A boom with two lift rotors hangs under each wing on two M5 screws, 105 mm apart. Design the rear fixing inside the wing.

Heights are from the boom's top face, which bears on this part. The boom has a 9.9 mm spigot, 12 mm high and threaded M5. The front fixing has a round bore and locates the boom; spacing may vary by a few tenths. The wing's upper surface is 18 mm above the datum at the screw and falls toward the rear; its 0.85 mm skin must not be squeezed. The screw's head, 8.5 mm across, sits on top. Two 3 mm plywood ribs stand to the left and right, with 14.2 mm between them, and must take the load.

When only one rotor pulls, the fixing sees up to 110 N, up or down. Boom changes are frequent, outdoors. 600 a year.

The screw should clamp metal against metal, so this is a metal post from the boom's face to above the wing's skin. I mill it from 6061-T6 bar and anodise it against wear from boom changes.

The body is 14 mm square and 14.5 mm high, and stays under the sloping skin. From there a 9 mm neck rises to 19 mm, 1 mm proud of the surface. The screw's head bears on the neck and never on the skin.

The front fixing already locates the boom, so the spigot's bore here is 10 mm wide but 11 mm long. It holds the boom sideways and forgives the spacing. It is 12.5 mm deep, so the 12 mm spigot can't bottom before the faces meet, and its mouth is chamfered.

Tenons, 14 mm wide and 4.5 mm high, reach 2.9 mm into each rib. Less their rounded corners, each bears on 39 mm². At 110 N they press on the plywood with 110 / (2 × 39) = 1.4 MPa, so the load doesn't hang on glue alone.

The part in build123d (millimetres):

```python
"""Rear hardpoint."""

import math
from collections import namedtuple
from build123d import *

SKIN = 0.85
GLUE = 0.19  # glue line between a skin and what is bonded to it
PLY = 3
Panel = namedtuple("Panel", "root tip slopes flap flap_from servo_y throws")
EDGE = 1  # half the thickness of a trailing edge
WING = Panel((72, 0, 230, (23, 69, 48), (10.5, 28, 176)), (980, 97, 121, (12.5, 36, 48), (6, 15, 93)), (0.19, 0.05), 32, 510, 745, (22, 28))
WING_ORIGIN, INCIDENCE = (340, 0, 185), 2.9
BOOM_Y, BOOM_SCREWS = 340, (397, 502)
HARDPOINT = 14
SPIGOT_BORE = (10, 12.5)
TENON, SPIGOT_SLOT = (6.5, 11), 1  # heights of the tenons that stand in the boom ribs; the rear spigot's bore is so much longer than wide
BLOCK_TOP = 172
UP = (Align.CENTER, Align.CENTER, Align.MIN)


def at(place, x=0.0, y=0.0, z=0.0):
    return (place * Pos(x, y, z)).position


def between(panel, y, root, tip):
    return root + (tip - root) * (y - panel.root[0]) / (panel.tip[0] - panel.root[0])


def flank(panel, y, side, depth=0.0, foot=0.0, end=0.0, filled=0.0):
    """Control points of the upper (1) or lower (-1) side at y: nose, back and flat run, so deep under the surface."""
    slope, ends = panel.slopes[side < 0], []
    for span, le, chord, *sides in (panel.root, panel.tip):
        high, crest, flat = sides[side < 0]
        nose, edge, stop = depth + filled, EDGE - depth * math.hypot(1, slope), max(end, depth)
        top, run = high - nose, edge + slope * flat - filled * (flat > chord / 2) / 2
        points = [(nose, foot), (nose, top / 2), (0.42 * crest + 0.4 * nose, top), (crest, top),
                  (chord - flat - (top - run) / slope, top), (chord - flat, run), (chord - stop, edge + slope * stop)]
        ends.append([Vector(le + x, span, side * z) for x, z in points])
    points = [between(panel, y, a, b) for a, b in zip(*ends)]
    return [points[:4], points[3:6], points[5:]]


def skin_z(panel, x, y, side, depth=0.0):
    """Height of a panel's surface over its chord plane."""
    polygon = next(p for p in flank(panel, y, side, depth) if x <= p[-1].X or len(p) == 2)
    low, high = 0.0, 1.0
    for _ in range(20):
        t, points = (low + high) / 2, polygon
        while len(points) > 1:
            points = [a + (b - a) * t for a, b in zip(points, points[1:])]
        low, high = (t, high) if points[0].X < x else (low, t)
    return points[0].Z


WING_AT = Location(WING_ORIGIN, (0, INCIDENCE, 0))
INSIDE = SKIN + GLUE


def boom_screw_z(x, offset=0.0, depth=0.0):
    """Height of the wing's upper skin near a boom screw."""
    chordwise = at(WING_AT.inverse(), x + offset, BOOM_Y, WING_ORIGIN[2] + 10).X
    return at(WING_AT, chordwise, BOOM_Y, skin_z(WING, chordwise, BOOM_Y, 1, depth)).Z


def hardpoint_heights(x):
    """Of its square body and of its neck, over the boom block."""
    shoulder = min(boom_screw_z(x, way * HARDPOINT / 2, INSIDE) for way in (-1, 1)) - 0.6
    return math.floor(2 * (shoulder - BLOCK_TOP)) / 2, math.ceil(2 * (boom_screw_z(x) + 0.8 - BLOCK_TOP)) / 2


HARDPOINT_NECK, HARDPOINT_CORNER, HARDPOINT_HOLE, LEAD_IN = 9, 2, 6, 0.5
x = BOOM_SCREWS[1]
slot = SPIGOT_SLOT

shoulder, top = hardpoint_heights(x)
with BuildPart() as part:
    with BuildSketch():
        RectangleRounded(HARDPOINT, HARDPOINT, HARDPOINT_CORNER)
    extrude(amount=shoulder)
    with BuildSketch(Plane.XY.offset(TENON[0])):
        RectangleRounded(HARDPOINT, HARDPOINT + 2 * PLY, HARDPOINT_CORNER)
    extrude(amount=TENON[1] - TENON[0])
    Cylinder(HARDPOINT_NECK / 2, top, align=UP)
    for d, depth, taper in ((SPIGOT_BORE[0], SPIGOT_BORE[1], 0), (SPIGOT_BORE[0] + 2 * LEAD_IN, LEAD_IN, 45)):
        with BuildSketch():
            SlotCenterToCenter(slot, d) if slot else Circle(d / 2)
        extrude(amount=depth, taper=taper, mode=Mode.SUBTRACT)
    Cylinder(HARDPOINT_HOLE / 2, top, align=UP, mode=Mode.SUBTRACT)

result = part.part
```
